This is the gloss black upper shell of a small indoor drone; it comes off by fingernail. Origin on the floor at mid-craft, y forward, mm.

It lies on a gabled surface. At y 29/19/9/-1/-11 the ridge is at z 21.3/25/26.9/26.8/25.6 and the eaves at x ±7/8.4/9.4/9.5/7.6, z 17.4/20.4/22.2/22.4/22.4; outside them it falls 4°. The white hull's cockpit (at this surface x ±6.5 at y 7.5 and ±5.7 at y 9.6, up to y 17.6) and spine stand through it. The spine's top is 4.6 wide at y 6.5, z 30, and 2 wide at y -29.6, z 24.7; its flanks lean 33°. The hull has 1.4 holes at (±10.8, 5.2).

The frame has barbs at y 0, 1.7 wide, undersides z 14, ends x ±22, and a rest at (0, 24, 18). Duct lips: radius 17.9 about (±23, ±23). Nose lights: x ±2.35, from z 19.3. Yearly: 200,000.

Gloss without paint means ABS, injection moulded in a polished cavity. The shell is 1 mm thick and follows the gabled surface, with an opening for the cockpit and a 1.15 mm band that straddles the spine. Two fins sweep out past the front ducts, 0.3 mm clear of their lips.

Under each fin hangs a tab 9 mm long and 0.9 mm thick, slotted for the frame's barb. The barb spreads it by 0.56 mm at about 7.7 mm from the root. Even with a rigid fin that is 1.5 x 0.9 x 0.56 / 7.7² = 1.3% strain, which ABS bears for a snap that is seldom opened. The slot is 1.9 mm wide and starts 0.1 mm below the barb. A lug at the tab's foot stands out to x 23.9 for the fingernail.

Two tapered pins, 1.1 mm at the tip, enter the hull's holes. The nose has an apron with a notch for each light, a rib that stands on the frame's rest, and five raised chevrons on top.

CAD program (CadQuery, mm):

```python
"""Canopy cowl."""

from functools import cache
from math import hypot, radians, tan
import cadquery as cq

DRAFT, RIB_DRAFT, SHUT = 1, 0.6, 3          # degrees: walls, ribs, faces where the mould shuts on itself
LIP_Z = 20.7
DECK_Z = 18
NOSE_WEB_Y = 24
PEG_W = 1.7
PEG_Z = 14
SHELL, COWL_T, SADDLE_T = 0.9, 1, 1.15              # walls of hull, cowl and the cowl's saddle
WING_FALL, SKIN_HALF, SKIN_BASE = 4, 32, 6
SKIN_ROWS = [(39, 16.4, 5.8, 13.2), (29, 21.3, 7, 17.4), (19, 25, 8.4, 20.4), (9, 26.9, 9.4, 22.2), (-1, 26.8, 9.5, 22.4),
             (-11, 25.6, 7.6, 22.4), (-21, 24.8, 5, 22.3), (-31, 23.7, 4.2, 21.6), (-41, 22, 4, 20.2)]
SPINE_FACETS = [((0, 6.5, 30), (2.3, 6.5, 30), (1, -29.6, 24.7)),           # back
                ((2.3, 6.5, 30), (1, -29.6, 24.7), (4.2, -8.4, 24.1)),      # flank
                ((0, 6.5, 30), (2.3, 6.5, 30), (0, 15.3, 27.8)),            # windscreen
                ((2.3, 6.5, 30), (5.7, 9.6, 24), (4.45, 13.7, 23.9)),       # cheek
                ((4.45, 13.7, 23.9), (2.6, 16.9, 24), (1.3, 15, 27.8)),     # front cheek
                ((2.6, 16.9, 24), (0, 17.6, 25.2), (0, 15.3, 27.8)),        # brow
                ((0, -29.3, 24.7), (1, -29.3, 24.7), (0, -30, 23.9))]       # tail
POINT_FACETS = [((9.2, 2.3, 24.4), (5.3, 3.9, 26.2), (5.5, -10.5, 26)),     # outer face
                ((5.3, 3.9, 26.2), (5.3, -10.5, 26), (4.7, 3.9, 24)),       # inner face
                ((9.2, 2.3, 24.4), (5.3, 3.9, 26.2), (5.3, 4.5, 24)),       # front step
                ((9.3, 2.3, 24.4), (9.7, 2.3, 23), (9.5, -3, 24.4))]        # step down to the fin
SHOULDER_FACETS = [((9, 8.4, 24), (9.3, 2.3, 24), (5.8, 5, 25.5)),          # top
                   ((9, 8.4, 24), (9.3, 2.3, 24), (9.3, 8.4, 23)),          # step down to the fin
                   ((9, 8.4, 24), (5.8, 8.4, 25.5), (8.7, 11.4, 23.2))]     # ramp from the nose
SPINE_CORE, POINT_CORE, SHOULDER_CORE = (0, 0, 22), (7, -3, 21), (8.2, 8, 21)   # a point inside each
FIN_X = 21.8
NOSE = [(0, 27.3), (4.35, 25.8), (4.45, 23)]
FIN_LEAD = [(10.1, 10.15), (FIN_X, 4.8)]                                    # follows the front duct
FIN_TIP = [(FIN_X, -4.2), (FIN_X - 0.4, -4.6), (19.3, -4.6)]
FIN_ARCH = [(18.7, -2.3), (17.6, 0.2), (15.5, 2.1), (13, 2.6), (11, 2.1), (9.6, 1.1)]
POINT_EDGE = [(9.2, -3), (8, -7.7)]
POINT_TIP = [(5.6, -10.5), (4.3, -8), (1.9, 0.3), (0, 0.3)]
OPENING_REAR = [(0, 1.25), (2.3, 1.3), (4.6, -0.9), (4.9, 3.9), (5.8, 4.3), (5.8, 9.4)]
OPENING_FRONT = [(4.6, 13.7), (2.9, 16.9), (0, 17.8)]
SADDLE = (-5.4, 9, 6, 5.75)                                                 # the band in which the cowl straddles the spine: y, width, half span, sweep
LOUVRE_HALF, LOUVRE_Y, LOUVRE_PITCH, LOUVRE_W, LOUVRES, LOUVRE_SWEEP = 1.8, 20.6, 1.35, 0.65, 5, 0.8
LOUVRE_SINK, LOUVRE_RISE = 0.15, 0.3
TAB_T, TAB_WS, TAB_L, TAB_ROOT, TAB_SPLAY = 0.9, (7.6, 5), 9, 21.7, 4
TAB_R, TAB_PLAY, SLOT_TOP, SET_BACK = 1.2, 0.1, 17.6, 0.05
LUG_W, LUG_END = 1.3, 23.9                                                  # a nail lug at each tab's foot stands out beside the fin
APRON_FOOT, NOSE_REST_W = 18.8, 3
LIGHT_X, LIGHT_W, LIGHT_TOP = 2.35, 1.5, 20.3                               # notches in the apron for the nose lights
PIN_AT = (10.8, 5.2)
PIN_D = 1.2
PIN_FOOT = 21.1


def lean(height, angle):
    return abs(height) * tan(radians(angle))


def drafted(length, width, z_wide, z_narrow, angles, at=(0, 0)):
    """A block that narrows from z_wide to z_narrow; angles: the draft of its ends and of its sides."""
    less_x, less_y = (2 * lean(z_wide - z_narrow, a) for a in angles)
    return (
        cq.Workplane("XY", origin=(*at, z_wide))
        .rect(length, width)
        .workplane(offset=z_narrow - z_wide)
        .rect(length - less_x, width - less_y)
        .loft(ruled=True)
    )


@cache
def skin(lift):
    """All that lies under the canopy's skin, raised by lift: a gable that runs out into two wings."""
    fall = tan(radians(WING_FALL))
    rows = []
    for y, ridge, half, foot in SKIN_ROWS:
        slope = (ridge - foot) / half
        top, wing = ridge + lift * hypot(1, slope), foot + half * fall + lift * hypot(1, fall)
        knee = (top - wing) / (slope - fall)
        right = [(knee, top - knee * slope), (SKIN_HALF, wing - SKIN_HALF * fall), (SKIN_HALF, SKIN_BASE)]
        outline = [*right[::-1], (0, top), *[(-x, z) for x, z in right]]
        rows.append(cq.Wire.makePolygon([cq.Vector(x, y, z) for x, z in outline], close=True))
    return cq.Workplane(obj=cq.Solid.makeLoft(rows))


def faceted(facets, core, lift, size):
    """A block round the point core, cut by each facet; lift moves the facets outward."""
    body = cq.Workplane().box(*size).translate(core)
    for a, b, c in ([cq.Vector(*p) for p in facet] for facet in facets):
        out = (b - a).cross(c - a).normalized()
        out = out * (1 if out.dot(a - cq.Vector(*core)) > 0 else -1)
        body = body.cut(cq.Workplane(cq.Plane(a + out * lift, normal=out)).rect(200, 200).extrude(100))
    return body


@cache
def spine(lift):
    """Cockpit and spine."""
    left = [[(-x, y, z) for x, y, z in facet] for facet in SPINE_FACETS]
    return faceted(SPINE_FACETS + [left[k] for k in (1, 3, 4, 5)], SPINE_CORE, lift, (24, 70, 22))


def points():
    """The two raised points on the cowl's shoulders."""
    right = faceted(POINT_FACETS, POINT_CORE, 0, (10, 18, 14))
    return [right, right.mirror("YZ")]


def point_hollows():
    """The room under each point, which keeps a wall's width from the cowl's edge too."""
    edge, z = [FIN_ARCH[-1], *POINT_EDGE, POINT_TIP[0]], POINT_CORE[2]
    walls = [((*a, z), (*b, z), (a[0] - lean(1, DRAFT), a[1], z + 1)) for a, b in zip(edge, edge[1:])]
    right = faceted(POINT_FACETS + walls, POINT_CORE, -COWL_T, (10, 18, 14))
    return [right, right.mirror("YZ")]


def shoulders():
    """The ledges beside the cockpit, from which the fins spring."""
    right = faceted(SHOULDER_FACETS, SHOULDER_CORE, 0, (6, 12, 14))
    return [right, right.mirror("YZ")]


def both_sides(half):
    """The closed wire of a right half and its mirror image."""
    return cq.Wire.assembleEdges(half.Edges() + half.mirror("YZ").Edges())


def cowl_plan():
    outline = (
        cq.Workplane()
        .polyline(NOSE)
        .threePointArc(*FIN_LEAD)
        .polyline(FIN_TIP, includeCurrent=True)
        .spline(FIN_ARCH, includeCurrent=True)
        .threePointArc(*POINT_EDGE)
        .polyline(POINT_TIP[:-1], includeCurrent=True)
        .lineTo(*POINT_TIP[-1])
        .wire()
        .val()
    )
    opening = (
        cq.Workplane()
        .polyline(OPENING_REAR)
        .spline(OPENING_FRONT, tangents=[(-0.15, 1), (-1, 0)], includeCurrent=True)
        .wire()
        .val()
    )
    return cq.Face.makeFromWires(both_sides(outline), [both_sides(opening)]).clean()


def chevron(y, width, half, sweep):
    """A band that points to the nose, with its rear edge's tip at y."""
    corners = [(0, y), (half, y - sweep), (half, y - sweep + width), (0, y + width), (-half, y - sweep + width), (-half, y - sweep)]
    return cq.Face.makeFromWires(cq.Wire.makePolygon([cq.Vector(*p) for p in corners], close=True))


def upright(face, z0=SKIN_BASE + 2, z1=32):
    prism = cq.Solid.extrudeLinear(face, cq.Vector(0, 0, z1 - z0))
    return cq.Workplane(obj=prism).translate((0, 0, z0))


def cowl_outside():
    saddle = spine(SADDLE_T).intersect(upright(chevron(*SADDLE)))
    panel = upright(
        chevron(LOUVRE_Y - LOUVRE_W / 2, (LOUVRES - 1) * LOUVRE_PITCH + LOUVRE_W, LOUVRE_HALF + 0.25, LOUVRE_SWEEP)
    ).cut(skin(COWL_T - LOUVRE_SINK))
    louvre = upright(chevron(LOUVRE_Y, LOUVRE_W, LOUVRE_HALF, LOUVRE_SWEEP))
    louvres = louvre
    for k in range(1, LOUVRES):
        louvres = louvres.union(louvre.translate((0, k * LOUVRE_PITCH, 0)))
    louvres = louvres.intersect(skin(COWL_T + LOUVRE_RISE))
    outside = skin(COWL_T)
    for part in [saddle, *points(), *shoulders()]:
        outside = outside.union(part)
    return outside.intersect(upright(cowl_plan())).cut(panel).union(louvres)


def cowl_room():
    room = skin(0).union(spine(0))
    for hollow in point_hollows():
        room = room.union(hollow)
    return room


def tab_face():
    """The outer face of the right tab, which splays a little for draft."""
    return cq.Plane((FIN_X, 0, TAB_ROOT), (0, 1, 0), (1, 0, lean(1, TAB_SPLAY)))


def tab_slot():
    """The slot for the frame's peg, through both sides of the craft."""
    return (
        cq.Workplane()
        .box(2 * LUG_END, PEG_W + 2 * TAB_PLAY, SLOT_TOP - PEG_Z + TAB_PLAY)
        .edges("|X")
        .fillet(2 * TAB_PLAY)
        .translate((0, 0, (SLOT_TOP + PEG_Z - TAB_PLAY) / 2))
    )


def apron(top):
    """The nose's apron, which narrows from top down to its foot."""
    (_, tip), (corner_x, corner) = NOSE[:2]
    y, width, half, sweep = tip - SET_BACK - SHELL - 0.2, SHELL + 0.2, corner_x - 2 * SET_BACK, tip - corner
    less = lean(top - APRON_FOOT, RIB_DRAFT)
    less_y = less * hypot(1, sweep / half)
    head = chevron(y, width, half, sweep).moved(cq.Location((0, 0, top)))
    foot = chevron(y + less_y, width - 2 * less_y, half - less, sweep * (half - less) / half).moved(cq.Location((0, 0, APRON_FOOT)))
    return cq.Workplane(obj=cq.Solid.makeLoft([foot.outerWire(), head.outerWire()], True))


def cowl_fittings():
    """What hangs under the cowl: two tabs for the frame's pegs, the nose's apron with its two light notches, the nose's rest, two pins for the hull."""
    top = LIP_Z + 5
    corners = [(-TAB_WS[1] / 2, -TAB_L), (TAB_WS[1] / 2, -TAB_L), (TAB_WS[0] / 2, SHELL), (-TAB_WS[0] / 2, SHELL)]
    outline = cq.Sketch().polygon([*corners, corners[0]]).vertices("<Y").fillet(TAB_R).reset()
    tab = (
        cq.Workplane(tab_face())
        .placeSketch(outline)
        .extrude(-TAB_T)
        .union(drafted(LUG_END - FIN_X, LUG_W, TAB_ROOT - TAB_L, PEG_Z - TAB_PLAY, (DRAFT, DRAFT), ((LUG_END + FIN_X) / 2, 0)))
    )
    fittings = tab.union(tab.rotate((0, 0, 0), (0, 0, 1), 180)).union(apron(top))
    for side in (1, -1):
        fittings = fittings.cut(drafted(LIGHT_W, 4 * SHELL, APRON_FOOT, LIGHT_TOP, (SHUT, 0), (side * LIGHT_X, NOSE[1][1])))
    fittings = fittings.union(drafted(NOSE_REST_W, SHELL + 0.1, top, DECK_Z, (RIB_DRAFT, RIB_DRAFT), (0, NOSE_WEB_Y)))
    for side in (1, -1):
        pin = cq.Solid.makeCone(PIN_D / 2 - 0.05, PIN_D / 2 + 0.05, 3, cq.Vector(side * PIN_AT[0], PIN_AT[1], PIN_FOOT))
        fittings = fittings.union(cq.Workplane(obj=pin))
    return fittings.intersect(skin(SHELL / 2))


def make_canopy_cowl():
    return cowl_outside().cut(cowl_room()).union(cowl_fittings()).cut(tab_slot())


result = make_canopy_cowl()
```
